Front surround of a benchtop instrument, fixed to a steel panel at x = 0 (x back, y left from centre, z up).

- Outline: 340 wide, z 12 to 490, 16 mm corners; foremost x = -72.
- Six 4.2 mm screws from behind: y ±157, z 38, 230, 468.
- Door: forward of x = -17.5, above z 177.5. Drawer front, button and light panel: z 131.5 to 176.5.
- Drawer passage: y ±101, z 142 to 172.5; its posts, y ±86, reach z 179.
- Service opening: y -143 to 148, z 188 to 460.
- Hinge arms: to y 161, z 269 to 279 and 445 to 455. Latch: y -160 to -143, z 302 to 318.
- M8 switches: y -146, z 154; y -153, z 345.
- Button: two 8 mm posts, y -159 and -133, z 154, travel 1.5.
- Light board: screws y 133 and 159, z 154; parts between.
- Cooling air enters below z 100.
- 1,200 yearly.

The curved front, the button guides and the screw bosses can all come out of one mould, and 1,200 a year carries its cost. PC-ABS V0 is tough and flame retardant. Walls are 3 mm, and the sides have 1° of draft so that the part leaves the mould forwards.

Behind the door and drawer front there is room for only a shallow frame, so its face lies at x = -16, 1.5 mm behind the door. Below z = 130.5 the part comes forward to the full bowed depth and forms the chin.

Eight air slots cross the chin and wrap round its sides. They widen from 2.3 to about 3.5 mm towards the front, for release. Five ribs behind tie the bars together.

The button's posts run in two sleeves, 25 and 32 mm long. They differ because the bowed face leaves less depth near the edge. Long sleeves keep the button from jamming when it is pressed off centre.

The part in CadQuery (millimetres):

```python
"""Bezel."""

from math import radians, tan
import cadquery as cq

WIDTH, TOP, BOTTOM, CORNER = 340, 490, 12, 16
NOSE, BOW_R, EDGE_R = 72, 550, 2.5
BROW_Z, BROW_BACK, CHIN_Z, CHIN_BACK, CHIN_RISE = 455, 19, 100, 21, 7
WALL, DRAFT, FINE_DRAFT = 3, 1, 0.6
BEZEL_X = -16
GAP = 1
BAND_Z = 154
BAND_H = 45
VENTS, VENT_PITCH, VENT_H, RIB_PITCH, RIB_W = 8, 5.8, 2.3, 62, 4
CHIN_VENT_Z = 74
KEYHOLE_Z = 310
KEY_Y = 146
KEY_POSTS = 13
KEY_SLEEVES = (25, 32)
SHEET = 2
HINGE_Y = 157
HINGE_Z0 = 272
HINGE_Z1 = 452
HINGE_T = 4
TRAY_Z1 = 166
POST_Y = 86
PIN_Z = 173
MID_Z = (TOP + BOTTOM) / 2
SHELF_Z = BAND_Z - BAND_H / 2 - GAP
DRAWER_WAY = [(-101, 101, 142, 172.5), *[(y - 6, y + 6, TRAY_Z1, PIN_Z + 7) for y in (-POST_Y, POST_Y)]]
NECK_ZS = (HINGE_Z0, HINGE_Z1 - HINGE_T)
NECK_WAYS = [(z - 3, z + HINGE_T + 3) for z in NECK_ZS]
BOTH = (-1, 1)

# (y, z) places on the front
SWITCHES = [(-KEY_Y, BAND_Z), (-153, 345)]
BEZEL_SCREWS = [(s * 157, z) for s in BOTH for z in (38, 230, 468)]
BUTTON_SCREWS = [(s * KEY_POSTS - KEY_Y, BAND_Z) for s in BOTH]
LIGHT_SCREWS = [(KEY_Y + s * KEY_POSTS, BAND_Z) for s in BOTH]


def slab(x0, x1, y0, y1, z0, z1):
    return cq.Workplane("XY").box(x1 - x0, y1 - y0, z1 - z0, centered=False).translate((x0, y0, z0))


def pegs(d, x0, x1, draft, places):
    """Circles at x0, extruded forward to x1; draft narrows them on the way."""
    h = x0 - x1
    tip = d / 2 - h * tan(radians(draft))
    cones = [cq.Solid.makeCone(d / 2, tip, h, cq.Vector(x0, y, z), cq.Vector(-1, 0, 0)) for y, z in places]
    return cq.Workplane(obj=cq.Compound.makeCompound(cones))


def holes(d, places, depth=7):
    """Cutters for round holes, from the front of the bezel backward."""
    return cq.Workplane("YZ", origin=(BEZEL_X, 0, 0)).pushPoints(places).circle(d / 2).extrude(depth)


def skin(inset):
    """The bowed front with its brow and chin, or the same so far inside."""
    sections = []
    for depth in (0, NOSE + 1):
        side, chin = inset + depth * tan(radians(DRAFT)), inset + depth * tan(radians(CHIN_RISE))
        section = cq.Workplane("YZ", origin=(-depth, 0, MID_Z + (chin - side) / 2))
        sections.append(section.rect(WIDTH - 2 * side, TOP - BOTTOM - side - chin).val())
    body = cq.Workplane(obj=cq.Solid.makeLoft(sections, True)).edges("<<X[1]").fillet(CORNER - inset)

    r = BOW_R - inset
    bow = (
        cq.Workplane("YZ", origin=(BOW_R - NOSE, 0, 0))
        .polyline([(0, BOTTOM), (r - CHIN_BACK, BOTTOM), (r, CHIN_Z), (r, BROW_Z), (r - BROW_BACK, TOP), (0, TOP)])
        .close()
        .revolve(360, (0, 0), (0, 1))
    )
    body = body.intersect(bow)
    if not inset:
        # the outline of the front, without the creases at chin and brow
        body = (
            body.edges()
            .filter(lambda e: e.BoundingBox().xmax < BEZEL_X and round(e.Center().z, 3) not in (CHIN_Z, BROW_Z))
            .fillet(EDGE_R)
        )
    return body


def grille(body, x, z):
    """Eight slots that wrap round the sides back to x, and five ribs behind them."""
    reach, slope = NOSE + 1 + x, tan(radians(FINE_DRAFT))
    middle = cq.Workplane("YZ", origin=(-NOSE - 1, 0, z))
    slots = (
        middle.rarray(1, VENT_PITCH, 1, VENTS)
        .rect(WIDTH + 10, VENT_H + 2 * reach * slope)
        .extrude(reach, taper=FINE_DRAFT)
    )
    ribs = (
        middle.rarray(RIB_PITCH, 1, 5, 1)
        .rect(RIB_W, (VENTS + 1) * VENT_PITCH)
        .extrude(NOSE, taper=FINE_DRAFT)
        .intersect(skin(WALL - 1))
        .cut(skin(WALL + 3))
    )
    return body.cut(slots).union(ribs)


def bezel_body(inset):
    whole = skin(inset)
    body = whole.intersect(slab(BEZEL_X + inset, 1, -WIDTH, WIDTH, 0, TOP + 1))
    if not inset:
        body = body.faces("<X").edges().fillet(1.5)
    shelf, depth = SHELF_Z - inset, NOSE + 1
    below = (
        cq.Workplane("XZ")
        .polyline([(0, 0), (0, shelf), (-depth, shelf - depth * tan(radians(FINE_DRAFT))), (-depth, 0)])
        .close()
        .extrude(WIDTH, both=True)
    )
    return body.union(whole.intersect(below))


def bosses(screws, lead=0.8):
    """Bosses for 4.2 screws, from under the heads to the skin, cored down to the wall."""
    return (
        pegs(8, 0, SHEET - NOSE, -FINE_DRAFT, screws)
        .cut(pegs(3.5, -lead, SHEET - NOSE, FINE_DRAFT, screws))
        .cut(cq.Workplane("YZ", origin=(-lead, 0, 0)).pushPoints(screws).circle(4.4 / 2).extrude(SHEET + lead))
        .intersect(bezel_body(WALL - 1))
    )


bezel = bezel_body(0).cut(bezel_body(WALL))
bezel = grille(bezel, BEZEL_X, CHIN_VENT_Z)
bezel = bezel.union(bosses(BEZEL_SCREWS))
for opening in DRAWER_WAY:
    bezel = bezel.cut(slab(BEZEL_X, 0, *opening))
bezel = bezel.cut(slab(BEZEL_X, 0, -143, 148, 188, 460))  # doorway
for way in NECK_WAYS:  # goosenecks
    bezel = bezel.cut(slab(BEZEL_X, 0, 148, HINGE_Y + 4, *way))
bezel = bezel.cut(slab(BEZEL_X, 0, -160, -143, KEYHOLE_Z - 8, KEYHOLE_Z + 8))  # latch
bezel = bezel.cut(slab(BEZEL_X, 0, KEY_Y - 6.5, KEY_Y + 6.5, BAND_Z - 16.5, BAND_Z + 12))  # status lights
bezel = bezel.cut(slab(BEZEL_X, 0, KEY_Y - 12, KEY_Y + 12, BAND_Z + 12, BAND_Z + 21))  # their resistors and leads
bezel = bezel.cut(holes(4.5, LIGHT_SCREWS))
for post, sleeve in zip(BUTTON_SCREWS, KEY_SLEEVES):  # guide the button, as far as its bowed face allows
    bezel = bezel.union(pegs(12.4, BEZEL_X, BEZEL_X - sleeve, FINE_DRAFT, [post]))
    bezel = bezel.cut(pegs(8.35, BEZEL_X + WALL, BEZEL_X - sleeve, -FINE_DRAFT, [post]))
bezel = bezel.cut(holes(8.2, SWITCHES))

result = bezel
```
